An oil cooler of about 80 kg is wheeled about the workshop, and two of these carry it on its castors. The cooler's floor is a 3 mm steel sheet, 500 mm long and 445 wide, with its underside 163 mm above the ground. Each carrier runs lengthwise, centred 72 mm in from a long edge.

Two swivel castors go under each, 50 mm from either end. A castor is 100 mm high to its shoulder and has an M12 stem 18 mm long; its wheel trails 30 mm behind the stem. Crossing a door sill, the cooler may stand on two castors only. A machine has one such cooler, so the yearly number is 120.

The gap from castor to floor is 63 mm. A channel folded from one sheet fills it: the base lies on the castors' shoulders, and the two 63 mm sides stand up to the cooler's floor, where they are welded on.

On two castors each wheel carries 400 N. Between the sides, 95 mm apart, that bends the base by up to 400 × 0.095 / 4 = 9.5 N m, and the wheel's 30 mm trail adds half of 12. If some 60 mm of the length takes these 15.5 N m, a 2 mm base would see 390 MPa, far beyond what DC01 bears. At 5 mm it is 62 MPa.

That thickness also suits the stem: 5 mm of sheet and a 10.8 mm nut leave 2 mm of thread showing. The nuts go in through the open ends and are welded over the 13.5 mm holes, so a castor can be changed from below.

The channel is 100 mm wide, which leaves room for a hand and a nut inside.

The part in CadQuery (millimetres):

```python
"""Cooler skid."""

import cadquery as cq

CLEAR_HOLE = {4: 4.5, 4.2: 4.8, 5: 5.5, 6: 6.6, 8: 9, 10: 11, 12: 13.5}
COOLER_X = (0, 500)
COOLER_Z = (163, 988)
CASTOR = {"height": 100, "stem": (12, 18)}
SKID_W = 100
CASTOR_SKID_T = 5

COOLER_CASTOR_X = (COOLER_X[0] + 50, COOLER_X[1] - 50)

x = COOLER_X
z = (CASTOR["height"], COOLER_Z[0])
t = CASTOR_SKID_T
castors = COOLER_CASTOR_X

near, far = -SKID_W / 2, SKID_W / 2

# Bends: inside radius t, outside radius 2 t
channel = (
    cq.Workplane("YZ", origin=(x[0], 0, 0))
    .moveTo(near, z[1])
    .lineTo(near, z[0] + 2 * t)
    .tangentArcPoint((2 * t, -2 * t))
    .lineTo(far - 2 * t, z[0])
    .tangentArcPoint((2 * t, 2 * t))
    .lineTo(far, z[1])
    .lineTo(far - t, z[1])
    .lineTo(far - t, z[0] + 2 * t)
    .tangentArcPoint((-t, -t))
    .lineTo(near + 2 * t, z[0] + t)
    .tangentArcPoint((-t, t))
    .lineTo(near + t, z[1])
    .close()
    .extrude(x[1] - x[0])
)

# Castor stem holes
holes = (
    cq.Workplane("XY", origin=(0, 0, z[0]))
    .pushPoints([(c, 0) for c in castors])
    .circle(CLEAR_HOLE[CASTOR["stem"][0]] / 2)
    .extrude(t)
)

result = channel.cut(holes)
```
